Please design the crank shaft for a shaker, 4,500 a year. Three in parallel carry its platform round a 2 mm circle at up to 1,200 rpm.

Heights on the spindle axis, from the upper spindle bearing's top:
- Spindle bearings, 8 mm bore, 6 mm wide: z = 0 to -6 and -12 to -18, with a loose sleeve between.
- Belt pulley, 8 mm bore: z = -18 to -35, M3 set screw at -22.5.
- Counterweight, 14 mm bore: z = 2 to 8, M3 set screw at 5. It must point away from the throw, its screw towards it.
- Platform bearing, same size: z = 12 to 18, under a 12 mm washer and an M4 screw from above.

All inner rings are 11.5 mm outside. The platform pulls with 6.3 N at z = 15, turning with the shaft. The three platform bearings must drop onto their cranks together.

A 2 mm circle needs a 1 mm throw, so the upper journal stands 1 mm off the axis. The shaft is turned from 303 stainless, with that journal cut in offset jaws. Stainless needs no coating, which would change the journal sizes.

The bearings set the 8 mm diameter, not strength: 6.3 N x 15 mm / 50 mm³ = 2 MPa. Both journals are 7.98 mm, so the inner rings slide on. They need no press fit, because the load turns with them.

The upper two bearings meet 10 mm shoulders, which touch only the inner rings. The crank journal ends 0.3 mm below the bearing's top, so the washer clamps the ring and not the shaft. Its 0.8 mm chamfer helps three cranks find their bearings at once.

The counterweight sits on a 13.97 mm hub. Milled flats, 0.5 mm deep, take both set screws. The hub's flat faces the throw, which points the weight the other way.

The model, in FreeCAD:

```python
"""Eccentric shaft."""

import FreeCAD as App
import Part
from FreeCAD import Vector

PLATE_T = 6  # the counterweight's thickness
THROW = 1  # half of the 2 mm orbit
BORE = 8
RACE_W = 6
JOURNAL = BORE - 0.02  # the inner rings slide on, as the load turns with them
BARREL_H = 18
STEP_D, HUB_D, HUB_TOP, CRANK_Z, SHAFT_END = 10, 14, 9, 12, -29  # eccentric shaft, from its shoulder
SLIP, FLAT_DEPTH, FLAT_W = 0.03, 0.5, 4  # play in the counterweight, and flats for the set screws
WEIGHT_Z = 2
GRUB_Z = -4.5
CRANK_TOP, CRANK_DEPTH, CRANK_LEAD = CRANK_Z + RACE_W - 0.3, 9, 0.8  # the lead-in turns the crank into phase, the screw clamps the inner ring
FLATS = [(HUB_D / 2, WEIGHT_Z + PLATE_T / 2), (BORE / 2, GRUB_Z - BARREL_H)]


def turned(*points):
    """A solid of revolution about z, from its (radius, z) outline."""
    outline = [Vector(r, 0, z) for r, z in points]
    face = Part.Face(Part.makePolygon(outline + outline[:1]))
    return face.revolve(Vector(0, 0, 0), Vector(0, 0, 1), 360)


journal, hub = JOURNAL / 2, (HUB_D - SLIP) / 2
shaft = turned((0, SHAFT_END + 2), (1.15, SHAFT_END), (journal - 0.5, SHAFT_END), (journal, SHAFT_END + 0.5), (journal, 0),
               (STEP_D / 2, 0), (STEP_D / 2, 1), (hub, 1), (hub, HUB_TOP), (0, HUB_TOP))
crank = turned((0, HUB_TOP), (STEP_D / 2, HUB_TOP), (STEP_D / 2, CRANK_Z), (journal, CRANK_Z), (journal, CRANK_TOP - CRANK_LEAD),
               (journal - CRANK_LEAD, CRANK_TOP), (0, CRANK_TOP))
shaft = shaft.fuse(crank.translated(Vector(THROW, 0, 0))).removeSplitter()
shaft = shaft.cut(Part.makeCylinder(2, CRANK_DEPTH, Vector(THROW, 0, CRANK_TOP - CRANK_DEPTH)))  # M4
for radius, z in FLATS:
    shaft = shaft.cut(Part.makeBox(2, HUB_D, FLAT_W, Vector(radius - FLAT_DEPTH, -HUB_D / 2, z - FLAT_W / 2)))

result = shaft.removeSplitter()
Part.show(result)
```
